The robot's leg folds into an open well in the base, and coolant will collect there. Take it out through the bottom without wetting the battery and the electrics in between.

The well's floor is 2 mm aluminium, with its underside 220 mm above the ground; its hole can be cut to suit you. Straight below lie two steel plates with 20 mm holes on the same axis, one from 205 down to 199, the other from 38 down to 30. The base's skirt ends 28 mm above the ground, and nothing may hang lower. The joint at the top must be tight. There is no pressure, only dribbles and the odd chip. One a robot, 50 a year.

A straight drop between two fixed holes needs only a piece of tube, sawn to length. The well's floor is aluminium, so the tube is too, 6061, and can be welded tight under it.

I take 16 mm outside with a 1.5 mm wall. That leaves 2 mm all round in the 20 mm holes, enough for the errors of two welded assemblies that meet there, and the 13 mm bore lets small chips through. Cut the hole in the well's floor to 13 mm too: the tube then butts against the underside, and no ledge holds chips back.

The tube is 192 mm long, from the floor's underside at 220 down to 28. There it ends 2 mm below the lower steel plate, so drops fall free and do not creep along the plate, and it stays level with the skirt's edge.

The part in FreeCAD (millimetres):

```python
"""Drain pipe."""

import FreeCAD as App
import Part
from FreeCAD import Vector

SHEET = 2  # thickness of the well's floor
SKIRT = (28, 214)
WELL_Z = (222, 340)
DRAIN = (16, 1.5)

d, wall = DRAIN
low = SKIRT[0]
height = WELL_Z[0] - SHEET - low
outer = Part.makeCylinder(d / 2, height, Vector(0, 0, low))
inner = Part.makeCylinder(d / 2 - wall, height, Vector(0, 0, low))
pipe = outer.cut(inner)

result = pipe
Part.show(result)
```
